Design the bracket that keeps an upright post from leaning sideways on a deck; one stands on each side of the post, and four are made a year. The post is 80 mm square with an 8 mm slot up its side face, 20 mm behind its front, and takes M8 slot nuts at any height. In the same vertical plane the deck has M8 threads 40, 95 and 150 mm out from the post's side face. A performer's sway of 100 N, 1.55 m above the deck, puts 155 Nm on the pair. Screws can be driven only from above and from the side, indoors.

The two brackets share 155 Nm. With their deck screws centred 135 mm either side of the post's middle, one is pulled up by 155 / 0.27 = 574 N.

A triangular web carries that in its own plane, and two bent flanges meet post and deck. One 5 mm sheet makes it all, with no weld. I choose 5052-H32 because it takes the 6.5 mm inside bend; 6061-T6 tends to crack at so tight a radius.

The legs are 172 mm long, so they cover the third thread, and the post flange repeats the 40, 95 and 150 mm spacing. The screws sit 30 mm from the web's outer face, which leaves their heads open to the driver. The flange then bends under 574 N × 27.5 mm = 15.8 Nm; over 154 mm of length that is 25 MPa. Both flanges start 18 mm from the corner, so the bends never meet. The web has two further 9 mm holes.

CAD program (CadQuery, mm):

```python
"""Gusset. Its flanges' outer faces are x = 0 and y = 0."""

import cadquery as cq

CLEAR = {3: 3.4, 4: 4.5, 5: 5.5, 6: 6.6, 8: 9, 10: 11, 12: 13}
THIN = 5
CELL = 40
GUSSET_LEG, GUSSET_START, GUSSET_FLANGE, GUSSET_Y = 172, 18, 42, 50
GUSSET_BOLTS, GUSSET_HOLES = (40, 95, 150), ((60, 38), (38, 60))
GUSSET_BOLT_Y = CELL / 2
BEND_R = 6.5


def gusset_web():
    bend = BEND_R + THIN
    half = [(GUSSET_START, bend), (GUSSET_LEG, bend), (GUSSET_LEG, bend + 3)]
    return half + [(y, x) for x, y in half[::-1]]


bend, height = BEND_R + THIN, GUSSET_Y - GUSSET_BOLT_Y

web = (
    cq.Workplane("XY")
    .polyline(gusset_web())
    .close()
    .extrude(THIN)
    .cut(cq.Workplane("XY").pushPoints(GUSSET_HOLES).circle(CLEAR[8] / 2).extrude(THIN))
)

# The flange along x, with its bend and a 1 mm lap into the web
flange = (
    cq.Workplane("YZ", origin=(GUSSET_START, 0, 0))
    .moveTo(bend + 1, 0)
    .lineTo(bend, 0)
    .tangentArcPoint((0, bend), relative=False)
    .lineTo(0, GUSSET_FLANGE)
    .lineTo(THIN, GUSSET_FLANGE)
    .lineTo(THIN, bend)
    .tangentArcPoint((bend, THIN), relative=False)
    .lineTo(bend + 1, THIN)
    .close()
    .extrude(GUSSET_LEG - GUSSET_START)
)
bolts = (
    cq.Workplane("XZ")
    .pushPoints([(s, height) for s in GUSSET_BOLTS])
    .circle(CLEAR[8] / 2)
    .extrude(-THIN)
)
flange = flange.cut(bolts)

result = web.union(flange).union(flange.mirror((1, -1, 0)))
```
